Two posts hold up the rear of a robot's deck plate, above its electronics.

Requirements for each post:
- It stands on a machined chassis face, the top of a boss 16 mm in diameter, 90 mm above the floor and carries the plate's underside at 246.96 mm.
- The chassis has a seat there, 10 mm in diameter and 3 mm deep, with a 6.6 mm hole through it. An M6 screw comes up from below and reaches 15 mm above the face.
- The deck plate is 3.04 mm steel with a 6.6 mm hole. An M6 × 16 screw goes down through it.
- Two other posts locate the plate sideways, so this one must leave it free to settle.
- Load: 150 N downward, which includes a push on the top of the robot.
- Dry indoor space, out of sight. 6,000 a year.

This is a plain pillar, 156.96 mm long, turned from 19.05 mm aluminium bar. Turning gives both faces square to the axis and the length in one piece, with no tool to pay for.

The foot has a spigot 9.8 mm across and 2.5 mm long. It drops into the 10 mm seat with 0.2 mm of play and stops short of its bottom, so the post bears on its shoulder. The top is flat: with no spigot there, the plate can shift within its 6.6 mm hole until the other posts have located it.

Both ends are tapped M6, 20 mm deep, in holes drilled to 24. The lower screw gets 17.5 mm of thread, because it also grips inside the spigot, and the upper one 13 mm. At the threads 257 mm² remain, so 150 N gives only 0.6 MPa. The diameter is there for a broad, steady shoulder: 18 mm across under the plate, while at the foot the boss supports 16 mm of it. Outer edges are broken by 0.5 mm.

The model, in FreeCAD:

```python
"""Rear post, foot down. z = 0 is the foot's shoulder, which stands on the chassis face 90 mm above the floor."""

import FreeCAD as App
import Part
from FreeCAD import Vector

THICK = 3.04
CHASSIS_Z = 90
DECK_Z = 250
POST_D = 19.05
PILOT = (9.8, 2.5)


def turned(*profile):
    """A round piece from its half section (radius, z)."""
    points = [Vector(r, 0, z) for r, z in profile]
    face = Part.Face(Part.makePolygon(points + points[:1]))
    return face.revolve(Vector(0, 0, 0), Vector(0, 0, 1), 360)


REAR_POST_L = DECK_Z - THICK - CHASSIS_Z
POST_THREAD, POST_DRILL, POST_EDGE = 20, 24, 0.5


def post(length, pilots):
    """A round pillar, tapped M6 at both ends. Pilots: whether its foot and its head have one."""
    def end(pilot):
        r, out = PILOT[0] / 2, PILOT[1] * pilot
        hole = [(0, POST_DRILL + 1.5), (2.5, POST_DRILL), (2.5, POST_THREAD), (3, POST_THREAD), (3, 0)]
        spigot = [(r - POST_EDGE, -out), (r, POST_EDGE - out), (r, 0)] if pilot else []
        return [*((u, z - out) for u, z in hole), *spigot, (POST_D / 2 - POST_EDGE, 0), (POST_D / 2, POST_EDGE)]

    return turned(*end(pilots[0]), *((r, length - z) for r, z in reversed(end(pilots[1]))))


REAR_POST = (REAR_POST_L, (True, False))

result = post(*REAR_POST)
Part.show(result)
```
